This closes the underside of a globe's steel base and is what the globe stands on. Heights are from the floor.

- The shell's rim is 172 mm outside and 170.4 mm inside, with a raw edge at 9.8 mm that fingers must not reach. Above it, the shell's underside is a 20 degree cone, 16.4 mm high at radius 71 and 12.0 mm at radius 83.
- Steel lugs with M3 threads have their undersides at 25 mm, at x = 2.5 and y = +25 and -25. The screws are 5 mm long and need 3 mm of thread.
- A circuit board has its underside at 11.5 mm, with holes at x = -30 and y = +21 and -21 for 2.9 x 9.5 mm tapping screws.
- A light sensor, 5.1 mm across and 2.4 mm thick, looks out at the back, shaded from the lit globe above.
- Four pads, 12 x 1 mm, go underneath.
- Load: 110 N. The globe must stand on a 10 degree slope.
- 50,000 a year.

So many seats in one piece call for a moulding. ABS is tough enough for a foot and takes tapping screws well.

The foot is 143 mm across, wide enough to set the pads far apart, with its underside 1 mm up for them. Its wall rises with 4 degrees of draft to a brim that bears under the shell's cone, so the load goes down near the edge. The brim is 169.8 mm across, 0.3 mm clear of the rim all round. A lip 1.1 mm thick lies 0.3 mm under the raw edge and reaches out to 172 mm.

Two tapered wells rise to the lugs. The screw heads sit inside on 2 mm of plastic, which leaves 3 mm of screw for the thread. As the lugs are off centre, the cover goes on one way round.

The board stands on 6.5 mm bosses with 2.3 mm pilots. The sensor's 5.4 mm window has a shoulder to seat it. It lies under the overhanging rim, which shades it, and needs the mould's only slide.

The model, in FreeCAD:

```python
"""Bottom cover. The foot of the base. Its brim bears under the shell's cone, fills the rim and covers its edge."""

from math import copysign, cos, radians, sin, tan
import FreeCAD as App
import Part
from FreeCAD import Vector

wall = 2
pilot_d = 2.3
screw_boss_d = 6.5
base_d, base_top, base_flat_d = 172, 58.5, 30
rim_z = 9.8  # the rim is turned down instead of rolled, and the cover guards its edge
base_arcs = [(3, -76), (30, 28), (75, 28)]  # radius and turn of each arc, from the top down
base_slope = -sum(turn for _, turn in base_arcs)
sheet_t = 0.8
foot_d, foot_draft, foot_edge = 143, 4, 2
brim_d, brim_z, guard_t = base_d - 2 * sheet_t - 0.6, 8.4, 1.1  # the cover's brim fills the rim, and its lip lies under the cut edge
pad_h = 1
strap_z = 25
strap_screws = ((2.5, 25), (2.5, -25))  # off centre, so that the cover screws on one way round only
well_d, well_hole_d = 7, 3.8
window_d = 5.4
window_depth = 1.1
sensor_z = 5.8
control_x = -30
control_z = 11.5
control_holes = 42


def slope(length, angle=1):
    return length * tan(radians(angle))


def cone_start():
    """The point on the outside of the base shell where the arcs end and the straight cone begins."""
    x, y, heading = base_flat_d / 2, base_top, 0
    for radius, turn in base_arcs:
        start, end = radians(heading), radians(heading + turn)
        x += copysign(radius, turn) * (sin(end) - sin(start))
        y += copysign(radius, turn) * (cos(start) - cos(end))
        heading += turn
    return x, y


def under_cone(r):
    """The point at radius r on the underside of the shell's straight cone."""
    x, y = cone_start()
    return r, y + slope(x - r, base_slope) - sheet_t / cos(radians(base_slope))


def rounded_face(corners):
    """A face in the XZ plane from a closed list of corners, each with x, z and fillet radius."""
    points = [Vector(x, 0, z) for x, z, _ in corners]
    edges, at = [], points[0]
    for before, corner, after, (_, _, radius) in zip(points, points[1:], points[2:], corners[1:]):
        if radius:
            back, ahead = (before - corner).normalize(), (after - corner).normalize()
            half = back.getAngle(ahead) / 2
            start = corner + back * (radius / tan(half))
            end = corner + ahead * (radius / tan(half))
            middle = corner + (back + ahead).normalize() * (radius / sin(half) - radius)
            edges.append(Part.LineSegment(at, start).toShape())
            edges.append(Part.Arc(start, middle, end).toShape())
            at = end
        else:
            edges.append(Part.LineSegment(at, corner).toShape())
            at = corner
    edges.append(Part.LineSegment(at, points[-1]).toShape())
    return Part.Face(Part.Wire(edges))


floor, r, brim = pad_h + wall, foot_d / 2, brim_d / 2
top_r = r + slope(under_cone(r)[1] - floor, foot_draft)
crook, crest = (top_r, under_cone(top_r)[1] - wall), under_cone(top_r - wall + 0.2)
section = rounded_face([
    (0, pad_h, 0),
    (r, pad_h, foot_edge),
    (*crook, 0.8),
    (brim - wall, brim_z + 1.2, 0),
    (brim - wall / 2, brim_z, 0),
    (base_d / 2, brim_z, guard_t - 0.3),
    (base_d / 2, brim_z + guard_t, 0),
    (brim, brim_z + guard_t, 0),
    (brim - 0.1, rim_z + 0.6, 0),
    (*under_cone(brim - 1.5), 0),
    (*crest, 0.8),
    (r - wall + slope(wall, foot_draft), floor, 0.8),
    (0, floor, 0),
    (0, pad_h, 0),
])
cover = section.revolve(Vector(0, 0, 0), Vector(0, 0, 1), 360)

# Screw wells that reach up to the steel lugs
well_h = strap_z - pad_h
wells, bores = [], []
for x, y in strap_screws:
    foot = Vector(x, y, pad_h)
    wells.append(Part.makeCone(well_d / 2 + 1.6 + slope(well_h), well_d / 2 + 1.6, well_h, foot))
    bores.append(Part.makeCone(well_d / 2 + slope(well_h), well_d / 2, well_h - wall, foot))
    bores.append(Part.makeCylinder(well_hole_d / 2, well_h, foot))
cover = cover.multiFuse(wells).removeSplitter()
for bore in bores:
    cover = cover.cut(bore)

# Bosses for the control board
bosses, pilots = [], []
for y in (-control_holes / 2, control_holes / 2):
    bosses.append(Part.makeCone(screw_boss_d / 2, screw_boss_d / 2 - 0.2, control_z - floor, Vector(control_x, y, floor)))
    pilots.append(Part.makeCylinder(pilot_d / 2, control_z - floor + 0.4, Vector(control_x, y, floor - 0.4)))
cover = cover.multiFuse(bosses).removeSplitter()
for pilot in pilots:
    cover = cover.cut(pilot)
boss_edges = [
    edge for edge in cover.Edges
    if isinstance(edge.Curve, Part.Circle)
    and abs(edge.Curve.Center.z - floor) < 0.001
    and abs(edge.Curve.Radius - screw_boss_d / 2) < 0.001
]
cover = cover.makeFillet(0.8, boss_edges)

# Window for the light sensor, with a shoulder to seat it
shoulder = Vector(0, foot_d / 2 - window_depth + 0.2, sensor_z)
cover = cover.cut(Part.makeCylinder(window_d / 2, wall, shoulder, Vector(0, 1, 0)))
cover = cover.cut(Part.makeCylinder(window_d / 2 - 0.6, wall, shoulder, Vector(0, -1, 0)))

result = cover
Part.show(result)
```
